Three servo motors sit in a bay in a robot's forearm, and the bay needs a removable top that keeps spray off them. Distances run along the forearm (x) from the elbow axis and sideways (y) from its middle. The opening reaches from x 28 to 289 and is ±67 mm wide, but from x 144 to 228 the seat beside it is milled away to ±80 mm, for the feet of the motors' mounting plate. The flat cast seat round it is ±86 mm wide from x 70 to 245 and narrows to ±54 at x 4 and ±58 at x 306, where it ends. M5 threads lie at (42, ±50), (86, ±76), (134, ±76), (238, ±76) and (284, ±60). A soft 1 mm gasket goes underneath. On the six threads nearest the elbow, a 5 mm equipment plate is clamped on top by the same screws. The arm's elbow has little torque to spare, so weight counts. Build rate: 1,500 a year.

Only spray and the pressure of the screws load this piece, and it should be light. A flat plate of 3 mm 5052-H32 is enough. It is laser cut and painted, with no bend and no tool.

It has to stay flat on top, because the equipment plate lies on it. That rules out a raised rim or stiffening beads. The 3 mm thickness alone must press the gasket between screws, whose widest spacing is 120 mm, across the front end.

The outline is an eight-sided plate, 288 mm long and 170 mm wide, with 8 mm corners. It follows the casting's edge about 1 mm inside it along the sides, so nothing stands out to catch hoses. It overlaps the opening by 18 mm at the sides, 14 mm at the rear and 13 mm at the front, which gives the gasket its land. Along the milled pockets, from x 144 to 228, only 5 mm of land is left on each side, and the screws' play of 0.25 mm each way hardly narrows it. The ten holes are 5.5 mm, and the plate is symmetrical about its long axis.

The model, in FreeCAD:

```python
"""Motor bay lid."""

import FreeCAD as App
import Part
from FreeCAD import Vector

CLEAR = {3: 3.4, 4: 4.5, 5: 5.5, 6: 6.6, 8: 9, 10: 11, 12: 13.5, 16: 18}

LID_BOLTS = [(x, side * y) for x, y in ((42, 50), (86, 76), (134, 76), (238, 76), (284, 60)) for side in (-1, 1)]
COVER_SHEET = 3
BAY_LID_HALF = [(14, 42), (70, 85), (246, 85), (302, 59)]

outline = [(x, -y) for x, y in BAY_LID_HALF] + BAY_LID_HALF[::-1]
corners = [Vector(x, y, 0) for x, y in outline]
face = Part.Face(Part.makePolygon(corners + corners[:1]))
piece = face.extrude(Vector(0, 0, COVER_SHEET))

upright = [e for e in piece.Edges if e.BoundBox.ZLength > COVER_SHEET / 2]
piece = piece.makeFillet(8, upright)

holes = [Part.makeCylinder(CLEAR[5] / 2, COVER_SHEET + 2, Vector(x, y, -1)) for x, y in LID_BOLTS]
piece = piece.cut(Part.makeCompound(holes))

result = piece
Part.show(result)
```
